When a cable is earthed, this part takes its current out through the side wall of a sealed SF6 housing. There are three in each switch, so 4,500 a year.

Measure from its inner end face. The housing wall is a resin boss 48 mm across, which surrounds the part from 1 to 38 mm. On the inner face lies a copper contact, 6.35 mm thick, held by an M12 bolt that reaches 21 mm into the part. The outer seat is at 42 mm. An earth bar, 30 mm wide and 6.35 mm thick with a 13 mm hole, is clamped there under a 3 mm spring washer.

It must carry 20 kA for 3 s. Gas at 0.45 bar gauge must not escape through it or along it for the life of the switch, from −25 to 40 °C.

Carrying 20 kA through a gas-tight wall calls for solid copper. I turn it from 31.75 mm bar, which supports the full width of the earth bar and leaves 8 mm of resin all round in the boss. Silver plating keeps the contact faces low in resistance.

The contact's bolt goes into a blind M12 thread, 23.5 mm deep. The earth bar gets a 25 mm stud instead of a second thread: two such holes, each about 30 mm deep with the drill point, would meet within 42 mm and leak. As it is, about 12 mm of solid copper remains. The stud takes the bar, washer and nut: 6.35 + 3 + 10.8 = 20 mm.

A groove 12 mm wide and 27 mm in diameter anchors the part in the resin and lengthens the leak path. Beside the thread it leaves about 460 mm², so 20,000 / 460 = 43 A/mm² for 3 s.

The model, in CadQuery:

```python
"""Earth terminal; z runs from the stud's tip, at 0, to the inner end face, at 67."""

import cadquery as cq

PITCH = 1.75
TAPPED = (23.5, 27)  # depth of thread and of drill
TERMINAL_D = 31.75
EARTH_L = 42
RELIEF = (9.2, 4.15)
TERMINAL_STUD, TERMINAL_GROOVE = 25, (27, 12)

thread = 12
length = TERMINAL_STUD + EARTH_L
tap_drill = round(thread - PITCH + 0.01, 1)

# The groove anchors a terminal in the resin and seals it against the gas.
land = (EARTH_L - TERMINAL_GROOVE[1]) / 2

# Corners (radius, z) of the turned piece; only its two ends are chamfered.
contour = [
    (0, 0),
    (thread / 2 - 1.2, 0),
    (thread / 2, 1.2),
    (thread / 2, TERMINAL_STUD - RELIEF[1]),
    (RELIEF[0] / 2, TERMINAL_STUD - RELIEF[1]),
    (RELIEF[0] / 2, TERMINAL_STUD),
    (TERMINAL_D / 2, TERMINAL_STUD),
    (TERMINAL_D / 2, TERMINAL_STUD + land),
    (TERMINAL_GROOVE[0] / 2, TERMINAL_STUD + land),
    (TERMINAL_GROOVE[0] / 2, length - land),
    (TERMINAL_D / 2, length - land),
    (TERMINAL_D / 2, length - 1),
    (TERMINAL_D / 2 - 1, length),
    (0, length),
]

# A hole along the axis, into the end that lies at z = length.
drilled = [
    (0, length),
    (thread / 2, length),
    (thread / 2, length - TAPPED[0]),
    (tap_drill / 2, length - TAPPED[0]),
    (tap_drill / 2, length - TAPPED[1]),
    (0, length - TAPPED[1] - 0.3 * tap_drill),
]

tapped = cq.Workplane("XZ").polyline(drilled).close().revolve(360, (0, 0, 0), (0, 1, 0))

result = (
    cq.Workplane("XZ")
    .polyline(contour)
    .close()
    .revolve(360, (0, 0, 0), (0, 1, 0))
    .cut(tapped)
)
```
